An upright shaft takes power from a servo's short belt and passes it to the long belt that moves a printer's carriage. Heights are from the underside of the lower bearing. Two flanged bearings, 8 mm bore, 5 mm wide, inner ring 10.6 mm outside, sit at 0 to 5 and 39.7 to 44.7 mm. Between them is the carriage pulley, belt middle at 18.6, set screw at 31.9. Above them is the servo belt's pulley, belt middle at 54.1, set screw at 62.6, hub top at 66.6. Spacers fill the gaps. A guard closes the space at 70 mm. The long belt pulls sideways with up to 200 N, the torque reaches 1.4 N m, and the shaft must go in from below. Yearly need: 200.

Both pulleys and both bearings have an 8 mm bore, so one plain diameter serves them all. It is turned to 7.99 mm so that everything slides on. The worst bending lies at the carriage pulley: 200 N × 16.1 × 23.6 / 39.7 = 1.9 N m, or 38 MPa in 8 mm, so 303 stainless is strong enough. It also turns well and needs no plating that would change the fit.

The lower end has a head, 10 mm across and 2 mm thick. It bears on the lower bearing's inner ring, 10.6 mm, without touching the outer one, and stops the shaft at the right height as it is pushed up. No clip or groove is needed.

Each set screw meets a flat 0.5 mm deep and 7 mm long. The flat carries the torque better than a round surface, and burrs from the screw don't jam the pulley. The shaft ends at 67.6 mm, just above the upper hub.

CAD program (OpenSCAD, mm):

```openscad
// Drive shaft. Stands on its head under the lower bearing, with a flat for each pulley.

$fn = 96;
eps = 0.01;

LEAD_IN = 0.5;
BELT_Z = 237;
BELT_W = 15;
// teeth, pitch, belt width, flange, hub diameter, hub length
PULLEY_SCAN = [24, 3, BELT_W, 26, 18, 7.5];
PULLEY_BIG = [60, 2, 6, 42, 25, 8];
PULLEY_HALF = BELT_W / 2 + 2;
SHIM_T = 1;
FLAT = 0.5;
FORK_GAP_Z = BELT_Z - PULLEY_HALF - SHIM_T;  // bottom of the gap between the two arms that hold the bearings; like BELT_Z, a height above the floor, while the shaft's own z = 0 is the lower bearing's underside
DRIVE_ARM = 7;
DRIVE_RIM = 1.1;  // width of the bearing's flange
STAGE_Z = 272.5;
SHAFT_TOP = 286;
SHAFT_HEAD = [10, 2];  // diameter, height

function pulley_half(pulley) = pulley[2] / 2 + (pulley[1] > 2 ? 2 : 1.5);
function set_screw_z(pulley) = pulley_half(pulley) + pulley[5] / 2;

DRIVE_BOTTOM = FORK_GAP_Z - DRIVE_ARM - DRIVE_RIM;  // outer face of the lower bearing
SHAFT_D = 7.99;
SHAFT_L = SHAFT_TOP - DRIVE_BOTTOM;
SHAFT_FLAT_X = 4 - FLAT;
SHAFT_FLAT_L = 7;
SHAFT_FLATS = [  // middle of each flat
    BELT_Z + set_screw_z(PULLEY_SCAN) - DRIVE_BOTTOM,
    STAGE_Z + set_screw_z(PULLEY_BIG) - DRIVE_BOTTOM
];

r = SHAFT_D / 2;
head = SHAFT_HEAD[0];
head_h = SHAFT_HEAD[1];
top = SHAFT_L;

difference() {
    rotate_extrude()
        polygon([
            [0, -head_h], [head / 2, -head_h], [head / 2, 0], [r, 0],
            [r, top - LEAD_IN], [r - LEAD_IN, top], [0, top]
        ]);
    for (z = SHAFT_FLATS)
        translate([SHAFT_FLAT_X, -head, z - SHAFT_FLAT_L / 2])
            cube([head - SHAFT_FLAT_X, 2 * head, SHAFT_FLAT_L]);
}
```
